Please design the support under the suction motor of a robot vacuum's dock. The motor stands upright, weighs 0.9 kg, runs at 35,000 rpm and kicks with up to 0.4 N m as it starts. The support carries it, keeps its hum out of the casing and stops it turning.

Heights are from the floor of the casing's pocket, on the motor's axis. The pocket is 10 mm deep. Its outline is a taut band round a 34.2 mm circle on the axis and a 10.2 mm circle 18 mm to one side, closing in by 0.1 mm all round toward the floor.

The motor ends in a 24 mm round foot, from 4 to 11 mm up. Above that begins an end bracket 24 mm wide and 60 mm long, its length pointing along the pocket's nose. From 15 mm up, a brush holder 14 mm wide stands out 26 mm from the middle of each of its flat sides. Warm, dusty exhaust air surrounds it all. Yearly need: 100,000.

Soft support and a grip against turning both point to rubber. EPDM stands warm air, and compression moulding suits a block with all its hollows along one axis.

The outline fills the pocket, so the nose keys the mount. At 0.4 N m the nose takes about 22 N on its 18 mm lever. A 4 mm floor lies under the motor's foot, with an 8 mm hole in its middle. On the 400 mm² that remain, the motor's 9 N press with only 0.02 MPa, so the rubber stays soft to vibration.

A 24 mm cup, 6 mm deep, centres the foot. Above it the mount rises to 14.5 mm as two cheeks, 24 mm apart and 5 mm thick at the middle. They are to hold the flat sides of the end bracket over its lowest 3.5 mm and pass the starting kick into the nose.

With the 10 mm pocket alone, the cheeks are too weak for that. They stand free above it and thin out to nothing 12 mm from their middle. The kick presses one half of each with about 25 N on an 8 mm lever, which is 0.6 MPa of shear on 41 mm². With a shear modulus near 1 MPa the rubber leans out by over 1.5 mm, and the motor turns by more than 10°. So I ask the casing's designer to raise the pocket wall behind both cheeks from 10 to 14 mm, 2 mm thick and 1 mm clear of the bracket. Until that is agreed, the mount must not be made. The rubber is then squeezed instead of bent, and the wall stays 1 mm below the brush holders. Should the rubber still give, the bracket crosses that 1 mm and meets the wall's ends, 14 mm from the middle, so the motor turns by about 4° at most.

The model, in CadQuery:

```python
"""Lower motor mount, about the motor's axis. The floor of the casing's pocket lies at z = 52, and the nose points to +x."""

import math
import cadquery as cq

DOCK_MOTOR_Z = (56, 114, 146)
CASING_Z = 50


def polar(r, angle, about=(0, 0)):
    return about[0] + r * math.cos(math.radians(angle)), about[1] + r * math.sin(math.radians(angle))


MOTOR_FOOT_D = 24
BODY_R = MOTOR_FOOT_D / 2 + 5
NOSE_R = 5
NOSE = (MOTOR_FOOT_D / 2 + 6, 0)

floor, foot = CASING_Z + 2, DOCK_MOTOR_Z[0]
lean = math.degrees(math.acos((BODY_R - NOSE_R) / NOSE[0]))  # where the flanks touch both arcs

# its nose keys it in the casing
mount = (
    cq.Workplane("XY", origin=(0, 0, floor))
    .moveTo(*polar(BODY_R, lean))
    .threePointArc((-BODY_R, 0), polar(BODY_R, -lean))
    .lineTo(*polar(NOSE_R, -lean, NOSE))
    .threePointArc((NOSE[0] + NOSE_R, 0), polar(NOSE_R, lean, NOSE))
    .close()
    .extrude(foot + 10.5 - floor)
)

# leaves two cheeks, which the casing's wall is to back up to z = 66
channel = cq.Workplane("XY", origin=(0, 0, foot + 6)).rect(60, MOTOR_FOOT_D).extrude(4.5)
seat = cq.Workplane("XY", origin=(0, 0, foot)).circle(MOTOR_FOOT_D / 2).extrude(6)
bore = cq.Workplane("XY", origin=(0, 0, floor)).circle(8 / 2).extrude(foot - floor)

result = mount.cut(channel).cut(seat).cut(bore)
```
